The spindle turns an encoder's glass disc at up to 3000 rpm and holds a small magnet for counting turns. Measured from its driven end, a coupling hub with a 9 mm bore is pressed on from 0 to 6 mm. Two ball bearings of 10 mm bore sit at 8.5 to 13.5 and 19.5 to 24.5 mm, with a loose ring between them; their inner rings are 12.9 mm outside. The bearing housing ends at 26 mm, with a 17 mm hole. The disc, 12 mm in the bore and 1 mm thick, lies from 29 to 30 mm and is shifted to run true before its glue sets. The magnet, 6 mm across and 2.5 mm long, faces a circuit board at 32.4 mm. 10,000 are needed a year.

Steel that carries flux would draw off the magnet's field, so I use 303 stainless, which is close to non-magnetic and cuts freely. It is turned from bar. The journal and hub seat are ground, and the disc's seat is turned with the journal in a collet, so the disc runs square to the bearings.

The hub seat is 9.02 mm and the journal 10.004 mm, both for light press fits. The journal ends at 24.5 mm against a 12.4 mm shoulder, which bears on the inner ring only and passes freely through the housing's hole.

A table 22 mm across and 2 mm thick carries the disc, and starts 1 mm clear of the housing. The spigot through the disc is 11.9 mm, which gives 0.05 mm all round for centring.

The spindle ends at 30.5 mm. A pocket 6.1 mm wide and 2 mm deep holds the magnet, which stands 0.5 mm proud and 1.4 mm from the board.

The model, in build123d:

```python
"""Encoder spindle."""

from build123d import *

LEAD_IN = 0.5
FRAME_REAR = 137
SEAT_H = 8
SPINDLE_FIT = 0.004
HUB_AT = 141
HUB_BORE = 9
HUB_FIT = 0.02
HUB_T = 6
SLIDER_WALL = 2
SLIDER_FLOAT = 0.5
SLIDER_AT = HUB_AT + HUB_T + SLIDER_FLOAT + SLIDER_WALL / 2
SPINDLE_AT = 2 * SLIDER_AT - HUB_AT - HUB_T
BASE_AT = FRAME_REAR + SEAT_H
SPINDLE_BEARING = (10, 19, 5)
SPACER_L = 6
SPINDLE_BEARINGS_AT = (158.5, 158.5 + SPINDLE_BEARING[2] + SPACER_L)
TOWER_SEAT = SPINDLE_BEARINGS_AT[1] + SPINDLE_BEARING[2] - BASE_AT
DISC_AT = 179
DISC_BORE = 12
DISC_T = 1
TABLE_D = 22
TABLE_T = 2
MAGNET_POCKET = 6.1
TURN_MAGNET_DEPTH = 2
ON_BASE = (Align.CENTER, Align.CENTER, Align.MIN)


def outline(points, plane=Plane.XY):
    """A closed sketch through (x, y) points; a third number rounds that corner."""
    turning = sum(a[0] * b[1] - b[0] * a[1] for a, b in zip(points, [*points[1:], points[0]]))
    with BuildSketch(plane) as sketch:
        Polygon(*[p[:2] for p in (points if turning > 0 else points[::-1])], align=None)
        for x, y, radius in (p for p in points if len(p) == 3):
            fillet(sketch.vertices().sort_by_distance((x, y, 0))[0], radius)
    return sketch.sketch


def section(*points):
    """Half of a round piece, as (radius, z) points."""
    return outline(points, Plane.XZ)


def drilled(places, diameter, z0, z1):
    """Plain round holes along z."""
    with BuildPart() as holes:
        with Locations(*[(x, y, min(z0, z1)) for x, y in places]):
            Cylinder(diameter / 2, abs(z1 - z0), align=ON_BASE)
    return holes.part


HUB_SEAT = HUB_BORE + HUB_FIT
SPINDLE_JOURNAL, SPINDLE_SHOULDER = SPINDLE_BEARING[0] + SPINDLE_FIT, BASE_AT + TOWER_SEAT - SPINDLE_AT
TABLE_AT, SPINDLE_LENGTH = DISC_AT - SPINDLE_AT, DISC_AT + DISC_T + 0.5 - SPINDLE_AT
SPINDLE_FRONT = [(HUB_SEAT / 2 - LEAD_IN, 0), (HUB_SEAT / 2, LEAD_IN), (HUB_SEAT / 2, HUB_T), (SPINDLE_JOURNAL / 2 - 0.2, HUB_T), (SPINDLE_JOURNAL / 2, HUB_T + 0.5), (SPINDLE_JOURNAL / 2, SPINDLE_SHOULDER),
                 (6.2, SPINDLE_SHOULDER), (6.2, TABLE_AT - TABLE_T), (TABLE_D / 2, TABLE_AT - TABLE_T)]
SPINDLE_REAR = [(DISC_BORE / 2 - 0.35, SPINDLE_LENGTH), (DISC_BORE / 2 - 0.05, SPINDLE_LENGTH - 0.3), (DISC_BORE / 2 - 0.05, TABLE_AT), (TABLE_D / 2, TABLE_AT)]

with BuildPart() as spindle:
    revolve(section((0, 0), *SPINDLE_FRONT, *SPINDLE_REAR[::-1], (0, SPINDLE_LENGTH)))
    add(drilled([(0, 0)], MAGNET_POCKET, SPINDLE_LENGTH - TURN_MAGNET_DEPTH, SPINDLE_LENGTH), mode=Mode.SUBTRACT)

result = spindle.part
```
